One hand lifts the head of a rotary evaporator by a handle and squeezes a release lever under it. This part is the handle's right half. Datum: the handle's middle plane, the column's front face and the height of the lever's pin.
- The handle travels 150 mm up and down along the column's face without touching it.
- Steel arm inside: 6 mm thick, centred on the middle plane, 160 mm long. Its top edge passes 24 mm up at 53 mm forward, 11 mm up at 71 and 12 mm down at 160.
- The arm has 3.1 mm through holes at 11 mm forward and 19 up, 83 forward and 4 down, 150 forward and 19 down.
- Lever: 5 mm thick, same plane, reaching about 148 mm forward. Its finger edge hangs about 34 mm down at 85 mm forward; its tip rises 12 mm when squeezed.
- The left half meets this one on the middle plane.
- Lifting force: up to 40 N.
- Wiped with ethanol, sometimes splashed with acetone. 3,000 a year.

The steel arm takes the lift, so the shell only has to shape the grip and pass 40 N into the arm. Glass-filled nylon is stiff in a thin wall and withstands ethanol and acetone. Moulding gives the curved outside and the bosses in one piece.

The wall is 2.2 mm, with 2° of draft. The half is 14 mm deep, and its outer edges are rounded to 4.5 mm for the palm. It starts 1 mm from the column, so it does not rub.

Three bosses stand on the arm's face. Screws of 2.9 mm pass through them and the arm into the left half, so both halves clamp on steel. The heads sit more than 6 mm below the outside, away from the hand. Even with all 40 N on one screw, its 2.2 mm seat carries 40 / (2.9 × 2.2) = 6.3 MPa.

The underside is cut back 3.4 mm from the middle plane, which leaves the lever 0.9 mm on this side.

CAD program (build123d, mm):

```python
"""Right handle shell.

x = 0 is the column's front face, and forward is -x. y is the height, with the lever's pin at y = 146.
z = 0 is the handle's middle plane, and z runs out to the right.
"""

from math import radians, tan
from build123d import *

ARM_T = 6
HANDLE_HALF, HANDLE_WALL, HANDLE_SCREWS, HANDLE_SEAT = 14, 2.2, [(-11, 165), (-83, 142), (-150, 127)], 5.2
HANDLE_SIDE = [(-1, 176), (-56, 174, 14), (-72, 161, 14), (-172, 139, 6), (-167, 95, 6), (-114, 121, 60), (-65, 135, 40), (-20, 131, 20), (-1, 123)]


def taper(height, angle):
    return height * tan(radians(angle))


def outline(points, plane=Plane.XY):
    """A face from corners (x, y), rounded corners (x, y, r) and arcs (x, y, via x, via y)."""
    with BuildSketch(plane) as face:
        with BuildLine():
            for a, b in zip(points[-1:] + points, points):
                ThreePointArc(a[:2], b[2:], b[:2]) if len(b) == 4 else Line(a[:2], b[:2])
        make_face()
        for x, y, r in (p for p in points if len(p) == 3):
            fillet(face.vertices().sort_by_distance((x, y, 0))[0], r)
    return face.sketch


def turned(profile, place=Location()):
    """The (r, z) profile revolved about z."""
    with BuildPart() as part:
        revolve(outline(profile, Plane.XZ), Axis.Z)
    return part.part.moved(place)


def solid(profile, place=Location()):
    """The same, closed to the axis at both ends."""
    ends = [(0, p[1]) for p in (profile[-1], profile[0]) if p[0] > 0]
    return turned(profile + ends, place)


def rod(d, z0, z1, place=Location(), draft=0):
    """A cylinder, or a cone that narrows from z0 to z1."""
    return solid([(d / 2, z0), (d / 2 - taper(abs(z1 - z0), draft), z1)], place)


def slab(face, low, high, draft=0, plane=Plane.XY):
    """A flat face extruded from low to high along the plane's normal."""
    with BuildPart() as part:
        with BuildSketch(plane.offset(low)):
            add(face)
        extrude(amount=high - low, taper=draft)
    return part.part


def handle_body(inset):
    """The outside of the right half, or the same taken in by inset."""
    with BuildSketch() as side:
        add(outline(HANDLE_SIDE))
        if inset:
            offset(amount=-inset, kind=Kind.INTERSECTION)
    with BuildPart() as body:
        add(slab(side.sketch, 0, HANDLE_HALF - inset, 2))
        rim = body.edges().group_by(Axis.Z)[-1]
        fillet([e for e in rim if e.center().X < -4 - inset], 4.5 - inset)
    return body.part


def handle_gap():
    """Room for the arm and the lever."""
    return slab(outline([(3, 173), (-6, 173), (-30, 150), (-155, 112), (-155, 80), (3, 80)]), -1, ARM_T / 2 + 0.4, 3)


def screw_well(seat, top, d=6.2, hole=3.2, under=3):
    """Counterbore from the seat out to top, with its clearance hole."""
    return solid([(hole / 2, seat - under), (hole / 2, seat), (d / 2, seat), (d / 2 + taper(top - seat, 0.6), top)])


def handle_wells():
    return [screw_well(HANDLE_SEAT, HANDLE_HALF + 1, under=HANDLE_SEAT - ARM_T / 2).moved(Pos(p)) for p in HANDLE_SCREWS]


holes = handle_wells()

with BuildPart() as shell:
    add(handle_body(0))
    add(handle_body(HANDLE_WALL), mode=Mode.SUBTRACT)
    add(handle_gap(), mode=Mode.SUBTRACT)
    for p in HANDLE_SCREWS:
        add(rod(9.4 if holes else 6.4, HANDLE_HALF - 2, ARM_T / 2, Pos(p), 1))
    for hole in holes or [rod(2.4, ARM_T / 2, HANDLE_HALF - 2, Pos(p), 0.5) for p in HANDLE_SCREWS]:
        add(hole, mode=Mode.SUBTRACT)

result = shell.part
```
